A prefilter panel, 454 wide, 404 long and 25 mm thick, slides from the front into a bay on the roof of a fan filter unit, and this piece guides its right edge and stops it lifting. Its datum is the bay's right outer face, 229.5 mm from the centre line, at the roof and at the middle of the bay's 408 mm length, with y toward the back. The roof has 3.2 mm rivets 7 mm in, at y −125, 10 and 145. A runner that carries the panel, its top 14 mm up, is riveted to the inner side at y 0 and ±135, 7.5 up; the back rail's tab is riveted there at y 196, 8 up, and its top lip begins 20.3 mm in. Hands touch the edges and alcohol is used for wiping; 2,000 are needed a year.

The section is a C in 1 mm 304: a foot for the roof rivets, an upright web and a lip over the panel. It is cut by laser, folded twice and brushed, since hands pass its edges at every prefilter change.

The rail is 41 mm high, so the lip's underside is at 40. Above the runner that leaves 26 mm for a 25 mm panel, enough to slide but not to rattle far. The web's inner face is 1.5 mm from a centred panel. The lip is 20 mm wide and covers 17.5 mm of the panel, and ends 0.3 mm short of the back rail's lip.

The foot is 12 mm wide, with its rivets 7 mm in. They stand 10 mm behind the runner's rivets, so the blind tails, one set pointing up and the other inward, pass each other. The rail runs the bay's full 408 mm.

The model, in FreeCAD:

```python
"""Right rail. From the brief's datum x runs inward, z up and y toward the front, so the brief's y has its sign changed here."""

import FreeCAD as App
import Part
from FreeCAD import Vector

T = 1
RELIEF = 2.5
RIVET_HOLE = 3.4
BAY_W = 408
RAIL_H = 41
RAIL_LIP = 20
RAIL_FOOT = 12
RAIL_RIVETS, RAIL_RIVET_IN, RUNNER_RIVET_Z = (-135, 0, 135), 7, 7.5
STAGGER = 10  # the rivets in a side rail's foot stand behind the runner's, so that their tails pass each other
TAB_H = 11
TAB_RIVET_Y = 196
TAB_RIVET_Z = RELIEF + TAB_H / 2


def rounded(points, r):
    """Edges of an open path with square bends of radius r."""
    edges, start = [], points[0]
    for before, corner, after in zip(points, points[1:], points[2:]):
        u = (before - corner).normalize() * r
        v = (after - corner).normalize() * r
        centre = corner + u + v
        middle = centre - (u + v).normalize() * r
        edges.append(Part.LineSegment(start, corner + u).toShape())
        edges.append(Part.Arc(corner + u, middle, corner + v).toShape())
        start = corner + v
    edges.append(Part.LineSegment(start, points[-1]).toShape())
    return edges


def rail_section(y, t=T):
    """Section of a sheet with square bends, square to the y axis."""
    outer = [Vector(RAIL_LIP, y, RAIL_H), Vector(0, y, RAIL_H), Vector(0, y, 0), Vector(RAIL_FOOT, y, 0)]
    inner = [Vector(RAIL_FOOT, y, t), Vector(t, y, t), Vector(t, y, RAIL_H - t), Vector(RAIL_LIP, y, RAIL_H - t)]
    edges = rounded(outer, 2 * t)
    edges.append(Part.LineSegment(outer[-1], inner[0]).toShape())
    edges += rounded(inner, t)
    edges.append(Part.LineSegment(inner[-1], outer[0]).toShape())
    return Part.Face(Part.Wire(edges))


def hole(point, direction, d=RIVET_HOLE):
    """Hole through the wall whose outside is at the point."""
    return Part.makeCylinder(d / 2, 3 * T, point - direction * T, direction)


back = -1

rail = rail_section(-BAY_W / 2).extrude(Vector(0, BAY_W, 0))

web = [(y, RUNNER_RIVET_Z) for y in RAIL_RIVETS] + [(back * TAB_RIVET_Y, TAB_RIVET_Z)]
holes = [hole(Vector(0, y, z), Vector(1, 0, 0)) for y, z in web]
holes += [hole(Vector(RAIL_RIVET_IN, y + back * STAGGER, 0), Vector(0, 0, 1)) for y in RAIL_RIVETS]

result = rail.cut(holes)
Part.show(result)
```
